This is the vessel of a 500 mL three-neck laboratory flask. Three sockets are joined to it permanently, gas-tight, without glue or gaskets. Heights are from its lowest point, on the upright axis.

- Sits in mantles and rings made for a 105 mm ball; holds 500 mL.
- Centre socket: a tube 35 mm outside, 31 mm inside, that ends square at 112 mm.
- Two side sockets, opposite each other. Their axes pass through points 60 mm out and 133 mm up, and lean 22° outwards. Each ends 48 mm down its axis, on a plane 35° from square, longer on the outer side. The end is an oval of about 26 × 20 mm with a 2 mm wall.
- Full vacuum; stoppers push in with 68 N at the centre and 17 N at each side. Joint clips are pushed on sideways at the sockets' mouths with up to 20 N.
- −80 to 250 °C, solvents, acid, bleach; contents visible.
- At most 190 g; 5,000 a year.

Heat, solvents and a clear view lead to borosilicate glass 3.3, whose low expansion keeps thermal stress small and which can be fused to sockets of the same glass.

The body is a 105 mm sphere with a 2 mm wall. It holds 539 mL, and full vacuum puts 0.101 × 51.5 / 4 = 1.3 MPa of compression in it. A 3 mm wall would weigh more than 200 g.

It is blown while turning in a mould, which repeats the diameter for the mantles and leaves no seam. The centre neck is a 10 mm stub, cut square at 112 mm, with a 3 mm radius at its root outside and 5 mm inside, so the wall stays even round the bend.

The side holes are blown out afterwards and their rims raised to low collars, cut on the sockets' slant. The collars bring the seals out of the sharp crotch. A 4 mm radius inside and out thickens their roots, where the side necks' loads enter the sphere.

The part in build123d (millimetres):

```python
"""Bulb."""

from math import sqrt
from build123d import *

BULB_D = 105
BULB_R = BULB_D / 2
WALL = 2  # of the bulb, its neck and the sockets' shanks
HEIGHT = 169  # bottom to the centre mouth
NECK_D = 35
NECK_BLEND = 3  # radius at the root
SEAM_DEPTH = 57  # from the centre mouth to its butt seal, 25 below the taper and clear of the flame
LEAN = 22  # from upright; a straight probe reaches the bottom of the bulb
SIDE_X, SIDE_Z = 60, 133  # middle of the mouth
TUBE_D = 18
FLARE_DEPTH = 36  # from the mouth to where the shank begins to flare
FLARE_R, FLARE_ANGLE = 70, 30
FOOT_DEPTH, FOOT_MITRE = 48, 35  # the shank ends on a slant that follows the bulb, 18 to 33 below the taper
SEAL_BLEND = 4  # radius at the root of the collar, inside and out: it thickens the root to about 3
SIDE_MOUTHS = [Rot(0, 0, turn) * Pos(SIDE_X, 0, SIDE_Z) * Rot(0, LEAN, 0) for turn in (180, 0)]
FOOT = Pos(0, 0, -FOOT_DEPTH) * Rot(0, FOOT_MITRE, 0)  # the seam, from a side mouth


def corner(sketch, point):
    return sketch.vertices().sort_by_distance(point)[0]


def body_section(inset):
    """Half section of the sphere and its neck; inset by the wall, of the room inside them."""
    ball_r, neck_r = BULB_R - inset, NECK_D / 2 - inset
    seam_z = HEIGHT - SEAM_DEPTH
    bottom = (0, inset)
    root = (neck_r, BULB_R + sqrt(ball_r**2 - neck_r**2))
    with BuildSketch() as section:
        with BuildLine():
            ThreePointArc(bottom, (ball_r, BULB_R), root)
            Polyline(root, (neck_r, seam_z), (0, seam_z), bottom)
        make_face()
        fillet(corner(section, root), NECK_BLEND + inset)
    return section.sketch


def flare_section(inset):
    """Half section of a side neck's flare, measured from the socket's mouth; inset by the wall, of its bore."""
    top = (TUBE_D / 2 - inset, -FLARE_DEPTH)
    with BuildSketch() as section:
        with BuildLine():
            root = JernArc(top, (0, -1), FLARE_R + inset, FLARE_ANGLE) @ 1
            Polyline(top, (0, -FLARE_DEPTH), (0, root.Y), root)
        make_face()
    return section.sketch


def bulb_form(inset):
    """The bulb with the roots of its three necks as a solid; inset by the wall, the room inside it."""
    with BuildPart() as form:
        with BuildSketch(Plane.YZ):
            add(body_section(inset))
        revolve()
        for mouth in SIDE_MOUTHS:
            with BuildSketch(Plane(mouth * Plane.YZ.location)):
                add(flare_section(inset))
            revolve(axis=Axis.Z.located(mouth))
        seals = form.edges().filter_by(GeomType.BSPLINE)
        fillet(seals, SEAL_BLEND)
    return form.part


with BuildPart() as bulb:
    add(bulb_form(0))
    add(bulb_form(WALL), mode=Mode.SUBTRACT)
    for mouth in SIDE_MOUTHS:
        split(bisect_by=Plane(mouth * FOOT), keep=Keep.BOTTOM)

result = bulb.part
```
